- Fills the mower's deck to the right of a sliding keypad hatch and keeps that hatch's runner down.
- Datum: the flat floor under the hatch, z = 0; x from the centre line to the right, y toward the tail.
- Runner: 2.8 mm thick, outer edge at x = 100, sliding between y = -92 and y = 57.
- Opening to fill: inner edge x = 94; rear edge y = 57 at the floor, leaning back to about 59.5 at the deck; outer edge x = 146 at the rear, 153 at the front; front edge slanting from y = -92 at the inside to about -59 at the outside.
- Top flush with the deck: about 22 mm high at the rear inner corner, 13 at the front one; along x = 143, 18.5 at the rear and 11 at the front.
- Screws, 3.5 x 13 mm, from below through the 3 mm floor at (122, 35) and (122, -45).
- Sun and rain; 20,000 a year.

The visible face must match the deck in shape, colour and ageing, so it is moulded in ASA with a 2.5 mm skin. Everything else hangs underneath, out of sight.

- One long rib at x = 97 ends 0.3 mm above the runner and holds it down. A second, at x = 101.3, reaches to 0.2 mm above the floor and guides the runner's edge with about half a millimetre of play.
- Both ribs run from about y = -84 to 52, so the runner is held from open to shut.
- Two 7 mm bosses stand on the floor and take the screws from below. No screw shows on the deck, and the bosses, not the ribs, set the panel's height, so tightening cannot pinch the runner.
- Gaps of roughly 1 to 2 mm along the outer and front edges allow for the spread between separate mouldings. At the rear the panel ends square at y = 56.8 while the opening's wall leans away from it, so the gap seen on the deck is wider there, 2.6 to 3 mm.

CAD program (CadQuery, mm):

```python
"""Right panel, drawn at negative x: here x runs to the mower's left. y and z are those of the datum."""

import math
import cadquery as cq
from cadquery import Vector

TRAY_Y, TRAY_Z, TRAY_SLOPE = -110, 249, 5.5  # the floor on which the keypad hatch slides
TRAY = cq.Location((0, TRAY_Y, TRAY_Z), (TRAY_SLOPE, 0, 0))
SKIN = 2.5  # hatches and covers
PILOT = {2.9: 2.35, 3.5: 2.85, 4.2: 3.45}  # cored holes for thread-forming screws
OUTER_X = 290  # the top surface runs out past the walls to here
DECK_ROWS = [
    (-530, 117, 90, 113, 140, 107, 190, 97, 64),
    (-480, 151, 100, 145, 145, 137, 190, 124, 84),
    (-430, 177, 110, 169, 148, 161, 190, 150, 106),
    (-380, 199, 120, 193, 150, 186, 190, 175, 124),
    (-330, 219, 130, 214, 154, 209, 192, 197, 138),
    (-270, 240, 138, 234, 158, 232, 196, 218, 150),
    (-220, 253, 141, 245, 161, 247, 200, 231, 160),
    (-165, 264, 143, 255, 168, 264, 208, 239, 174),
    (-110, 272, 143, 264, 174, 280, 214, 249, 201),
    (-50, 280, 143, 273, 178, 296, 217, 263, 228),
    (10, 284, 143, 280, 179, 307, 218, 272, 242),
    (60, 285, 143, 283, 177, 310, 218, 273, 240),
    (100, 283, 143, 281, 170, 300, 214, 264, 222),
    (135, 277, 143, 273, 163, 280, 208, 244, 190),
    (172, 260, 140, 249, 160, 244, 200, 206, 140),
]
CREASE = 4
RECESS = [(146, -53, 4), (166, -386, 155)]  # left half in plan: x, y, corner radius
SEAM = [(94, -203), (170, -158)]  # between the height hatch and the side panels
GAP = 1.2
PANEL_END, PANEL_SCREWS = 56.8, [(122, 35), (122, -45)]  # on the tray
SLIDE_FRONT = -92
RUNNER_X = 100
SLIDE_DECK = 2.8


def whole(half):
    """A closed outline from its left half."""
    return [*half, *[(-x, y) for x, y in half[::-1]]]


def slope(angle):
    return math.tan(math.radians(angle))


def resampled(rows, count):
    """Rows at even steps of their first number, on smooth curves through the given ones."""
    rates = [[(v - u) / (b[0] - a[0]) for u, v in zip(a, b)] for a, b in zip(rows, rows[1:])]
    slopes = [rates[0], *([(p + q) / 2 for p, q in zip(a, b)] for a, b in zip(rates, rates[1:])), rates[-1]]
    out = []
    for i in range(count):
        y = rows[0][0] + (rows[-1][0] - rows[0][0]) * i / (count - 1)
        k = max(j for j in range(len(rows) - 1) if rows[j][0] <= y)
        h = rows[k + 1][0] - rows[k][0]
        t = (y - rows[k][0]) / h
        out.append([(1 + 2 * t) * (1 - t) ** 2 * a + t * (1 - t) ** 2 * h * p + t * t * (3 - 2 * t) * b + t * t * (t - 1) * h * q
                    for a, b, p, q in zip(rows[k], rows[k + 1], slopes[k], slopes[k + 1])])
    return out


def mitre(before, after):
    """How a corner moves when both its faces move 1 along their normals."""
    return (before + after) * (1 / (1 + before.dot(after)))


def peg(d, height, draft):
    """A boss or a hole: d across at the tray, narrowing upward."""
    return cq.Workplane(obj=cq.Solid.makeCone(d / 2, d / 2 - height * slope(draft), height))


def rib(x, y0, y1, z0, z1, t=2):
    """A wall along y, t thick at its root z0."""
    shrink = 2 * abs(z1 - z0) * slope(0.6)
    return (
        cq.Workplane("XY", origin=(x, (y0 + y1) / 2, z0))
        .rect(t, y1 - y0)
        .workplane(offset=z1 - z0)
        .rect(t - shrink, y1 - y0 - shrink)
        .loft(ruled=True)
    )


def top_body(depth):
    """All that lies under the deck, ridges and arches. In the tray's frame."""
    rows = resampled(DECK_ROWS, 19)
    lines = [[Vector(0, r[0], r[1]), *(Vector(r[k], r[0], r[k + 1]) for k in (2, 4, 6)), Vector(OUTER_X, r[0], r[8])] for r in rows]
    sections = []
    for i, line in enumerate(lines):
        ahead, behind = lines[max(i - 1, 0)], lines[min(i + 1, len(lines) - 1)]
        normals = [Vector(a.z - b.z, 0, b.x - a.x).normalized() for a, b in zip(line, line[1:])]
        ways = [Vector(0, 0, 1), *map(mitre, normals, normals[1:]), Vector(0, 0, 1 / normals[-1].z)]
        crown, valley, ridge, root, edge = (
            p - w * (depth * math.hypot(1, (b - a).dot(w.normalized()) / (b.y - a.y)))
            for p, w, a, b in zip(line, ways, ahead, behind)
        )
        belly = (root + edge) * 0.5 + Vector(0, 0, 7)
        knots = [Vector(valley.x / 2, crown.y, crown.z), valley, ridge, root, belly]
        blends = [(p + (a - p).normalized() * CREASE, p, p + (b - p).normalized() * CREASE) for a, p, b in zip(knots, knots[1:], knots[2:])]
        foot = Vector(OUTER_X, edge.y, 0)
        half = [blends[0], (blends[0][2], blends[1][0]), blends[1], (blends[1][2], blends[2][0]), blends[2], (blends[2][2], belly, edge), (edge, foot)]
        flip = lambda p: Vector(-p.x, p.y, p.z)
        start = blends[0][0]
        spans = [(flip(start), crown * 2 - Vector(0, start.y, start.z), start), *half, (foot, flip(foot)), *([flip(p) for p in s[::-1]] for s in half[::-1])]
        sections.append(cq.Wire.assembleEdges([cq.Edge.makeBezier(list(s)) for s in spans]))
    return cq.Workplane(obj=cq.Solid.makeLoft(sections).moved(TRAY.inverse))


def hatch_plan():
    return (
        cq.Workplane("XY", origin=(0, 0, 170))
        .polyline(whole([p[:2] for p in RECESS]))
        .close()
        .offset2D(-GAP - 0.6)
        .extrude(130)
        .edges("|Z and >Y")
        .fillet(RECESS[0][2] - GAP - 0.6)
    )


def make_left_panel():
    """Beside the keypad hatch, whose runner it holds down. In the tray's frame."""
    (x0, y0), (x1, y1) = SEAM
    inside = top_body(1)
    plan = (
        cq.Workplane("XY", origin=(0, 0, 160))
        .polyline([(x0 + 0.6, 0), (x0 + 0.6, y0 + GAP), (x1, y1 + GAP / 2), (x1, 0)])
        .close()
        .extrude(150)
        .intersect(hatch_plan())
    )
    panel = (
        cq.Workplane(obj=plan.val().moved(TRAY.inverse))
        .intersect(top_body(0))
        .cut(cq.Workplane("XY", origin=(0, PANEL_END + 10, 15)).box(400, 20, 50))
        .cut(top_body(SKIN))
        .union(rib(RUNNER_X - 3, SLIDE_FRONT + 8, 52, 26, SLIDE_DECK + 0.3).intersect(inside))
        .union(rib(RUNNER_X + 1.3, SLIDE_FRONT + 10, 52, 26, 0.2).intersect(inside))
    )
    pilot_limit = top_body(SKIN - 0.3)
    for x, y in PANEL_SCREWS:
        panel = panel.union(peg(7, 26, -0.6).translate((x, y, 0)).intersect(inside))
        panel = panel.cut(peg(PILOT[3.5], 26, 0.7).translate((x, y, 0)).intersect(pilot_limit))
    return panel


result = make_left_panel().mirror("YZ")
```
